Needed 100,000 times a year, this cover closes the gear end of a small servo and bolts it to a robot's panel, whose face lies level with the cover's rim and has M4 screws on 49 x 10 mm centres round a 41 x 20.6 mm opening. Heights are from the rim and x from the case's centre: the case below is 39.8 x 19.8 mm with a lip 0.6 high, and four 2 mm thread-forming screws rise 4.5 mm at x ±17.8, y ±7.8. On y = 0 the cover holds a 6 x 10 x 3 mm bush at x -10, its lower face at 7.9 and loaded sideways with 250 N, and steadies 2 mm pins at x 1.23 (top at 10.7, 120 N) and x 10.26 (top at 10.1), while a 17.4 mm gear turns at x -10 from 0.9 to 4.9, a 5.96 mm shaft leaves upward, and its horn starts at 13. Gears on the two pins reach up to 7.8, and the cover stops them at 7.9: a 13.9 mm wheel turns at x 1.23 from 5.4 to 7.6, a 14.8 mm one at x 10.26 up to 0.4. The roof takes a self-adhesive label of 10.4 x 16.4 x 0.1 mm.

The cover is bearing housing, lid and mounting bracket at once, so one moulding in PA6-GF30 does all three. Ground core pins form the bush and pin seats in the same mould half, which keeps the axes true to each other.

The bush presses between eight crush ribs. The pin seats are 2 mm, a push fit, so the cover can be lowered over both pins; the loaded one bears 120 / (2 x 2.35) = 26 MPa. A small round tab on the roof leaves 0.7 mm over that pin, where the platform alone would leave 0.2.

The 17.4 mm gear does not fit between 1.5 mm walls, so they are scooped round it and keep 0.9 mm. The ears are 2.7 mm thick with a sloping rib each, and their 4.3 mm holes open to the tips by slots. Pilot holes of 1.7 mm let the screws form their own threads. The boss ends at 12.35, below the horn.

The model, in build123d:

```python
"""Top cover. Here z = 0 is the underside of the whole servo, so the cover's rim, from which the brief measures, lies at z = 26.6."""

import math
from build123d import *

CASE_L, CASE_W, CASE_H = 40.15, 20.15, 38.95  # standard servo size, widest at the lower seam
CASE_R = 1.2
LOW_SEAM, HIGH_SEAM = 6.6, 26.6
DRAFT, BOTTOM_DRAFT, STEP_DRAFT = 0.5, 0.8, 2
EDGE_R, FINE_R = 0.3, 0.15
LEAD_IN = 0.3
WALL = 1.5
FLOOR = 1.3
INSIDE_R = 0.4
SKIRT = 0.85
HIGH_LIP_H = 0.6
LIP_PLAY = 0.1
SHOULDER_Z, PLINTH_Z, PLINTH_INSET = 35.3, 35.7, 0.5
OUTPUT_X = -10
PLATFORM_Z, PLATFORM_D, PLATFORM_W = 37.6, 19.5, 18
PAD_X0, PAD_X1, PAD_Z = 1.7, 14.1, 38.1
TAB_X, TAB_D = 1.5, 5
LOBE_X, LOBE_D, LOBE_Z = 10.3, 12.5, 37.4
BOSS_D, BOSS_Z, CAP_D, NECK_HOLE = 13, 38.4, 10.8, 6.2
LABEL_L, LABEL_W, LABEL_R, LABEL_T, LABEL_PLAY = 10.4, 16.4, 0.8, 0.1, 0.1
EAR_SPAN, EAR_W, EAR_T, EAR_R = 54, 18.6, 2.7, 0.8
MOUNT_L, MOUNT_W, MOUNT_D, MOUNT_SLOT = 49, 10, 4.3, 2.6  # standard servo mounting pattern
EAR_RIB_T, EAR_RIB_H, EAR_RIB_NOSE, EAR_RIB_BACK = 1.3, 1.9, 0.5, 0.7
SCREW_D = 2
SCREW_X, SCREW_Y = 17.8, 7.8
SCREW_PILOT = 1.7
SCREW_PILOT_DEPTH = 7.7
COLUMN_R = 2
SHIFT = 0.3
FINE_M, COARSE_M = 0.3, 0.4
PINION1_TEETH, WHEEL2_TEETH = 12, 48
PINION3_TEETH, OUTPUT_TEETH = 14, 42
MESH_ROOM = 0.03
MIDDLE_X = OUTPUT_X + COARSE_M * (PINION3_TEETH + OUTPUT_TEETH) / 2 + MESH_ROOM
FAR_X = MIDDLE_X + FINE_M * (PINION1_TEETH + WHEEL2_TEETH) / 2 + MESH_ROOM
DECK_Z = 21.5
SEAT_Z = 24
ROOF_Z = 34.5
ROOM_Z, DOME_Z = PLINTH_Z - FLOOR, PLATFORM_Z - FLOOR
FACE_GAP = 0.5
TIP_GAP = 0.3
WHEEL_LIFT = 0.3
WHEEL1_T = 1
WHEEL2_T = 1.2
OUTPUT_T = 4
WHEEL1_Z = SEAT_Z + WHEEL_LIFT
WHEEL2_Z = WHEEL1_Z + WHEEL1_T + FACE_GAP
OUTPUT_Z = WHEEL2_Z + WHEEL2_T + FACE_GAP
WHEEL3_Z = OUTPUT_Z + OUTPUT_T + FACE_GAP
PIN_D = 2
MIDDLE_PIN_L = 15.8
FAR_PIN_L = 9.8
MIDDLE_PIN_Z, FAR_PIN_Z, PIN_FLOAT = DECK_Z, 26.9, 0.1  # their feet, and the room over their heads
MIDDLE_BOSS_D = 5
FAR_BOSS_D = 4.4
BUSH_L = 3
BUSH_BOSS_D = 12.6
BUSH_SEAT_D, BUSH_RIB_D, BUSH_RIB_W, BUSH_RIBS = 10.15, 9.91, 1.2, 8  # crush ribs take up the moulding's scatter
UP = (Align.CENTER, Align.CENTER, Align.MIN)
CORNERS = [(i * SCREW_X, j * SCREW_Y) for i in (-1, 1) for j in (-1, 1)]
PAD_X = (PAD_X0 + PAD_X1) / 2


def level(z):
    return Plane.XY.offset(z)


def tan(angle):
    return math.tan(math.radians(angle))


def lean(z):
    """How far the draft has drawn the case's wall in at this height."""
    return abs(z - LOW_SEAM) * tan(DRAFT if z > LOW_SEAM else BOTTOM_DRAFT)


def case_outline(z, inset=0):
    """The case in plan at height z, or a line that far inside it."""
    inset += lean(z)
    with BuildSketch(level(z)) as outline:
        RectangleRounded(CASE_L - 2 * inset, CASE_W - 2 * inset, max(CASE_R - inset, 2 * EDGE_R))
    return outline.sketch


def corner_squares(z, radius):
    """Four fields that fill the case's corners, each rounded about its screw."""
    with BuildSketch(level(z)) as squares:
        with GridLocations(2 * (SCREW_X + radius), 2 * (SCREW_Y + radius), 2, 2):
            RectangleRounded(4 * radius, 4 * radius, radius)
    return squares.sketch


def drafted(sketch, height, angle=DRAFT):
    """A level sketch extruded over the (signed) height, its sides drawn in by the draft."""
    bodies = []
    for face in sketch.faces():
        with BuildPart() as body:
            extrude(face, abs(height), dir=(0, 0, height))
            draft(body.faces() - body.faces().filter_by(Plane.XY), Plane(face.center(), z_dir=(0, 0, height)), angle)
        bodies.append(body.part)
    return bodies


def room(z, height, wall=WALL, angle=DRAFT):
    """The hollow inside the walls, between the four screw columns; it narrows away from z."""
    with BuildPart() as hollow:
        add(drafted(case_outline(z, wall), height, angle))
        fillet(hollow.edges().group_by(Axis.Z)[-1 if height > 0 else 0], INSIDE_R)
        add(drafted(corner_squares(z, COLUMN_R), height, -angle), mode=Mode.SUBTRACT)
    return hollow.part


def joint_step(z, play, inner, cable_end=True):
    """The lip of a case joint in plan, along the walls between the screw columns."""
    x, y = SCREW_X - COLUMN_R - LEAD_IN - play, SCREW_Y - COLUMN_R - LEAD_IN - play
    outer = SKIRT + play + lean(z)
    width = inner - SKIRT - play
    with BuildSketch(level(z)) as step:
        with GridLocations(0, CASE_W - 2 * outer - width, 1, 2):
            Rectangle(2 * x, width)
        with Locations([(i * (CASE_L / 2 - outer - width / 2), 0) for i in ((-1, 1) if cable_end else (1,))]):
            Rectangle(width, 2 * y)
    return step.sketch


def drafted_pin(d, z, height, angle=DRAFT):
    """A boss or core pin on the z axis, d across at height z, that narrows over the (signed) height."""
    with BuildPart() as pin:
        with BuildSketch(Plane.XZ):
            Polygon((0, z), (d / 2, z), (d / 2 - abs(height) * tan(angle), z + height), (0, z + height), align=None)
        revolve(axis=Axis.Z)
    return pin.part


def seat(d, z, depth, lead=LEAD_IN):
    """A straight seat on the z axis with a lead-in at its mouth z; depth is signed."""
    with BuildPart() as hole:
        with BuildSketch(Plane.XZ):
            Polygon((0, z), (d / 2 + lead * tan(30), z), (d / 2, z + math.copysign(lead, depth)), (d / 2, z + depth), (0, z + depth), align=None)
        revolve(axis=Axis.Z)
    return hole.part


def bush_seat(z, depth):
    """A bush's seat on the z axis, with its crush ribs; depth is signed."""
    with BuildPart() as hole:
        with BuildSketch(level(z)):
            Circle(BUSH_SEAT_D / 2)
            with PolarLocations(BUSH_SEAT_D / 2, BUSH_RIBS):
                Rectangle(BUSH_RIB_W, BUSH_RIB_W, mode=Mode.SUBTRACT)
            Circle(BUSH_RIB_D / 2)
        extrude(amount=depth)
        add(drafted_pin(BUSH_SEAT_D + LEAD_IN, z, math.copysign(2 * LEAD_IN, depth), 30))
    return hole.part


def tip_d(teeth, module, shift):
    return module * (teeth + 2 + 2 * shift)


def platform_outline():
    with BuildSketch() as outline:
        with Locations((OUTPUT_X, 0)):
            Circle(PLATFORM_D / 2)
            Rectangle(PAD_X1 - OUTPUT_X, PLATFORM_W, align=(Align.MIN, Align.CENTER))
    return outline.sketch


def platform_blend():
    """The blend in which platform and lobe meet the plinth."""
    with BuildPart() as blend:
        with BuildSketch(level(PLINTH_Z)):
            Rectangle(EAR_SPAN, EAR_SPAN)
        extrude(amount=-EDGE_R)
        with BuildSketch(level(PLINTH_Z)):
            add(platform_outline())
            with Locations((LOBE_X, 0)):
                Circle(LOBE_D / 2)
        extrude(amount=EDGE_R)
        fillet(blend.faces().filter_by(Plane.XY).group_by(Axis.Z)[1][0].inner_wires()[0].edges(), FINE_R)
        extrude(case_outline(SHOULDER_Z, PLINTH_INSET + FINE_R), PLATFORM_Z - SHOULDER_Z, mode=Mode.INTERSECT)
    return blend.part


with BuildPart() as cover:
    # shell, with the low plinth on its shoulder
    add(drafted(case_outline(HIGH_SEAM), SHOULDER_Z - HIGH_SEAM))
    fillet(cover.edges().group_by(Axis.Z)[-1], FINE_R)
    extrude(case_outline(SHOULDER_Z, PLINTH_INSET), PLINTH_Z - SHOULDER_Z)
    fillet(cover.edges().group_by(Axis.Z)[-1], FINE_R)

    # platform round the output, label pad with its tab, lobe over the far pin
    with BuildSketch(level(SHOULDER_Z - EDGE_R)):
        add(platform_outline())
    extrude(amount=PLATFORM_Z - SHOULDER_Z + EDGE_R)
    fillet([e for e in cover.edges().group_by(Axis.Z)[-1] if e.center().X < PAD_X0 - 1 and e.geom_type == GeomType.CIRCLE], FINE_R)
    with BuildSketch(level(PLATFORM_Z)):
        with Locations((PAD_X, 0)):
            Rectangle(PAD_X1 - PAD_X0, PLATFORM_W)
        with Locations((TAB_X, 0)):
            Circle(TAB_D / 2)
    extrude(amount=PAD_Z - PLATFORM_Z)
    fillet(cover.edges().group_by(Axis.Z)[-1], FINE_R)
    with BuildPart(mode=Mode.PRIVATE) as lobe:
        with Locations((LOBE_X, 0, PLINTH_Z)):
            Cylinder(LOBE_D / 2, LOBE_Z - PLINTH_Z, align=UP)
        fillet(lobe.edges().group_by(Axis.Z)[-1], FINE_R)
    add(lobe.part)
    add(platform_blend())
    with BuildSketch(level(PAD_Z)):
        with Locations((PAD_X, 0)):
            RectangleRounded(LABEL_L + 2 * LABEL_PLAY, LABEL_W + 2 * LABEL_PLAY, LABEL_R + LABEL_PLAY)
    extrude(amount=-LABEL_T, mode=Mode.SUBTRACT)

    # stepped boss
    for d, z, top in ((BOSS_D, PLATFORM_Z, BOSS_Z), (CAP_D, BOSS_Z, CASE_H)):
        with Locations((OUTPUT_X, 0)):
            add(drafted_pin(d, z, top - z, STEP_DRAFT))
        rims = [e for e in cover.edges().filter_by(GeomType.CIRCLE) if abs(e.radius - d / 2) < FINE_R and e.center().Z > z - 0.01]
        fillet(rims, FINE_R)

    # ears with open holes and a sloping rib each
    with BuildPart(mode=Mode.PRIVATE) as ears:
        with BuildSketch(level(HIGH_SEAM), mode=Mode.PRIVATE) as plate:
            RectangleRounded(EAR_SPAN, EAR_W, EAR_R)
        add(drafted(plate.sketch, EAR_T, 2 * DRAFT))
        fillet(ears.edges().group_by(Axis.Z)[-1], FINE_R)
        with BuildPart(mode=Mode.PRIVATE) as ribs:
            with BuildSketch(Plane.XZ):
                for i in (-1, 1):
                    root, tip, z = i * (CASE_L - WALL) / 2, i * (EAR_SPAN / 2 - EAR_RIB_BACK), HIGH_SEAM + EAR_T
                    Polygon(*[(root, z), (tip, z), (tip, z + EAR_RIB_NOSE), (root, z + EAR_RIB_H)][::i], align=None)
            extrude(amount=EAR_RIB_T / 2, both=True)
            fillet([e for e in ribs.edges() if e.center().Z > z + 0.01 and abs(e.center().X) > CASE_L / 2], FINE_R)
        add(ribs.part)
        with BuildSketch(level(HIGH_SEAM)):
            with GridLocations(MOUNT_L, MOUNT_W, 2, 2):
                Circle(MOUNT_D / 2)
            with GridLocations(MOUNT_L + MOUNT_D, MOUNT_W, 2, 2):
                Rectangle(MOUNT_D, MOUNT_SLOT)
        extrude(amount=EAR_T, mode=Mode.SUBTRACT)
    add(ears.part)
    roots = cover.edges().filter_by(Axis.Y).filter_by_position(Axis.Z, HIGH_SEAM + EAR_T - 0.01, HIGH_SEAM + EAR_T + 0.01)
    fillet([e for e in roots if abs(e.center().X) < CASE_L / 2], EDGE_R)

    # gear room, its dome under the platform, and the rebate of the joint
    add(room(HIGH_SEAM, ROOM_Z - HIGH_SEAM), mode=Mode.SUBTRACT)
    with BuildSketch(level(ROOM_Z - INSIDE_R)):
        with Locations((OUTPUT_X, 0)):
            Circle(PLATFORM_D / 2 - WALL)
            Rectangle(PAD_X1 - OUTPUT_X - WALL, PLATFORM_W - 2 * WALL, align=(Align.MIN, Align.CENTER))
        with Locations((LOBE_X, 0)):
            Circle(LOBE_D / 2 - FLOOR)
    extrude(amount=DOME_Z - ROOM_Z + INSIDE_R, mode=Mode.SUBTRACT)
    extrude(joint_step(HIGH_SEAM, 0, WALL + EDGE_R), HIGH_LIP_H + 2 * LIP_PLAY, mode=Mode.SUBTRACT)

    # the walls are scooped round the output wheel
    with Locations((OUTPUT_X, 0)):
        add(drafted_pin(tip_d(OUTPUT_TEETH, COARSE_M, -SHIFT) + 2 * TIP_GAP, HIGH_SEAM, WHEEL3_Z - HIGH_SEAM), mode=Mode.SUBTRACT)

    # seats of the bush and the gear pins, pilot holes of the case screws
    for x, d in ((OUTPUT_X, BUSH_BOSS_D), (MIDDLE_X, MIDDLE_BOSS_D), (FAR_X, FAR_BOSS_D)):
        with Locations((x, 0)):
            add(drafted_pin(d, DOME_Z, ROOF_Z - DOME_Z, STEP_DRAFT))
    with Locations((OUTPUT_X, 0)):
        add(bush_seat(ROOF_Z, BUSH_L), mode=Mode.SUBTRACT)
        add(seat(NECK_HOLE, ROOF_Z + BUSH_L, CASE_H - ROOF_Z - BUSH_L), mode=Mode.SUBTRACT)
    for x, head in ((MIDDLE_X, MIDDLE_PIN_Z + MIDDLE_PIN_L), (FAR_X, FAR_PIN_Z + FAR_PIN_L)):
        with Locations((x, 0)):
            add(seat(PIN_D, ROOF_Z, head + PIN_FLOAT - ROOF_Z), mode=Mode.SUBTRACT)
    with Locations(CORNERS):
        add(drafted_pin(SCREW_PILOT, HIGH_SEAM, SCREW_PILOT_DEPTH), mode=Mode.SUBTRACT)
        add(drafted_pin(SCREW_D + 2 * LIP_PLAY, HIGH_SEAM, LEAD_IN, 45), mode=Mode.SUBTRACT)

result = cover.part
```
